Six cable terminals hang on an insulating bar, 25 mm deep and 670 mm long, across the front of a transformer's case, and a post under each end has to hold it 312.5 mm above a steel support. Both joints are M8 bolts on one upright line, 23 mm in from the bar's end. Each cable pulls down with 150 N, so a post carries 6 x 150 / 2 = 450 N, acting about 20 mm in front of the bar's middle, and the bar sags between the posts; live metal begins 58 mm inward of the bolt line and needs 25 mm of clearance. It is an indoor case, warm and dry, and 400 transformers a year take 800 posts.

A post here is a short column loaded off its axis, both inward and forward. It is cut by laser from 4 mm steel and folded, which suits 800 a year without special tools, then painted.

A tab 42 long and 36 wide at each end takes an M8 bolt through a 9 hole. As the bar sags, it may bear on the upper tab's tip. The plain web just under the tab then sees 450 x 40 / 96 = 188 MPa from bending inward, and about 201 with the forward bending (450 x 20 / 864) and the load itself (450 / 144), against a yield of 235. The tab's tip stays 39 from live metal.

Between the tabs the web widens forward to 48, because the cables pull in front of the bar. Its front edge is folded into a flange 24 wide, which stiffens the post against bending inward. Flange and widened web stop 12 short of both ends, clear of the tabs' bends, which take up 8.

Top and bottom are alike, so the same piece turned upside down serves the other end of the bar.

The model, in OpenSCAD:

```openscad
// Terminal post. Upright with a tab at each end and a stiffening flange in front. Origin: under the middle of the web's back.

$fn = 96;

PAN_T = 2;
FRAME_T = 4;
CLEAR_M8 = 9;
FOOT_H = 90;
FLOOR_Z = FOOT_H + PAN_T;
SUPPORT_H = 136;
PAD_T = 8;
MOUNT_X = 312;
SUPPORT_Z = FLOOR_Z + SUPPORT_H;
MOUNT_Z = SUPPORT_Z + PAD_T;
BUILD = 35;
WINDING_H = 240;
MARGIN = 10;
COIL_H = WINDING_H + 2 * MARGIN;
BLOCK_T = 12;
LOOP_BAND_T = 0.5;
YOKE_H = 2 * BUILD + LOOP_BAND_T;  // the lower yoke: the inner loops stand on their bands
WINDOW_H = COIL_H + 2 * BLOCK_T;
CORE_DROP = 16;  // the core hangs this far below the clamp feet
CORE_Z = MOUNT_Z - CORE_DROP;  // the core's underside
COIL_Z = CORE_Z + YOKE_H + WINDOW_H / 2;  // the middle of the coils and the inner loops
LAP_H = 108;  // the bar's underside, above the coil's middle
BAR_Z = COIL_Z + LAP_H;
POST_H = BAR_Z - SUPPORT_Z;
POST_X = 335;
POST_W = 36;
POST_TAB = 42;
POST_FLANGE = 24;
POST_NOTCH = 12;
eps = 0.1;

// A rectangle with its corners rounded.
module rounded(size, r) {
    offset(r = r) offset(delta = -r) square(size);
}

// The section of a closed sheet t thick; the inner radius is t.
module bent(size, t) {
    difference() {
        rounded(size, 2 * t);
        translate([t, t]) rounded([size[0] - 2 * t, size[1] - 2 * t], t);
    }
}

// A channel on its lower flange, the web's back at 0; the flanges point to -x.
module channel(height, flange, t) {
    intersection() {
        translate([-2 * flange, 0]) bent([2 * flange, height], t);
        translate([-flange, -eps]) square([flange + eps, height + 2 * eps]);
    }
}

// An angle from the web to the front, its free edge at -width.
module angle(depth, width, t) {
    intersection() {
        translate([-2 * width, -depth]) bent([2 * width, 2 * depth], t);
        translate([-width, -depth - eps]) square([width + eps, depth + eps]);
    }
}

front = -POST_W / 2 - 2.5 * FRAME_T;

difference() {
    union() {
        rotate([90, 0, 0])
            linear_extrude(height = POST_W, center = true)
                channel(POST_H, POST_TAB, FRAME_T);
        translate([0, 0, POST_NOTCH])
            linear_extrude(height = POST_H - 2 * POST_NOTCH)
                angle(FRAME_T / 2 - front, POST_FLANGE, FRAME_T);
    }
    translate([MOUNT_X - POST_X, 0, -eps])
        cylinder(h = POST_H + 2 * eps, r = CLEAR_M8 / 2);
}
```
